Each screw actuator has a bearing block with a square tube housing at either end. A plate on each end face of the block must centre the housing; one design should serve both ends.

1. The housings measure 71 mm square inside, with 2 mm corner radii.
2. The block has four M4 threads, 9 mm deep, on a 56 mm square at each end.
3. At one end the plate carries the motor: an 18 mm pilot, 3 mm long, and four M4 threads on a 32 mm circle. Behind the plate the block is hollow, 44 × 60 mm, and a 20 mm coupling turns there from 6 mm on.
4. At the other end the plate keeps a bearing's 22 mm outer ring in its seat against 450 N, while a 12 mm screw turns through it.

The yearly need is 80.

Both ends need a square that fits the housing and an opening in the middle, so one pattern can hold all the holes. The front plate simply leaves the motor's holes empty.

The plate is 70.5 mm square and 5 mm thick, milled from 6061-T6. It has 0.25 mm of play a side in the housing. Its 4 mm corners clear the tube's 2 mm radii.

The centre hole is reamed to 18 mm. It fits the motor's pilot. At the other end it covers 2 mm of the bearing's ring all round and leaves 3 mm around the turning screw.

The motor's screws enter from the block's side, so the motor goes on first. Their heads stand 4 mm into the hollow and end 2 mm before the coupling. The four outer screws enter from the housing's side, and M4 × 12 leaves 7 mm in the block's threads.

The part in OpenSCAD (millimetres):

```openscad
// Spigot plate. Centres a housing on the thrust block; the rear one carries the motor, the front one keeps the bearings in.

$fn = 96;
eps = 0.01;

CLEARANCE = 4.5;  // M4
ACT = 75;
ACT_WALL = 2;
ACT_R = 4;
SPIGOT = ACT - 2 * ACT_WALL - 0.5;
SPIGOT_T = 5;
SPIGOT_HOLES = 56;
SPREAD_MOTOR_PCD = 32;
SPREAD_PILOT = 18;

module grid(wide, long) {
    for (i = [1, -1], j = [1, -1])
        translate([i * wide / 2, j * long / 2, 0])
            children();
}

module circle_of(count, pcd, start = 45) {
    for (k = [0 : count - 1])
        rotate([0, 0, start + 360 * k / count])
            translate([pcd / 2, 0, 0])
                children();
}

// Clearance hole through the plate.
module clear(depth) {
    translate([0, 0, -eps])
        cylinder(h = depth + 2 * eps, d = CLEARANCE);
}

// H7 with a lead-in at the top.
module reamed(d, depth) {
    lead = 0.4;
    translate([0, 0, -eps])
        cylinder(h = depth + 2 * eps, d = d);
    translate([0, 0, depth - lead - eps])
        cylinder(h = lead + 2 * eps, r1 = d / 2 - eps, r2 = d / 2 + lead + eps);
}

module rounded_square(size, r) {
    offset(r = r)
        square(size - 2 * r, center = true);
}

difference() {
    linear_extrude(SPIGOT_T)
        rounded_square(SPIGOT, ACT_R);
    grid(SPIGOT_HOLES, SPIGOT_HOLES)
        clear(SPIGOT_T);
    circle_of(4, SPREAD_MOTOR_PCD)
        clear(SPIGOT_T);
    reamed(SPREAD_PILOT, SPIGOT_T);
}
```
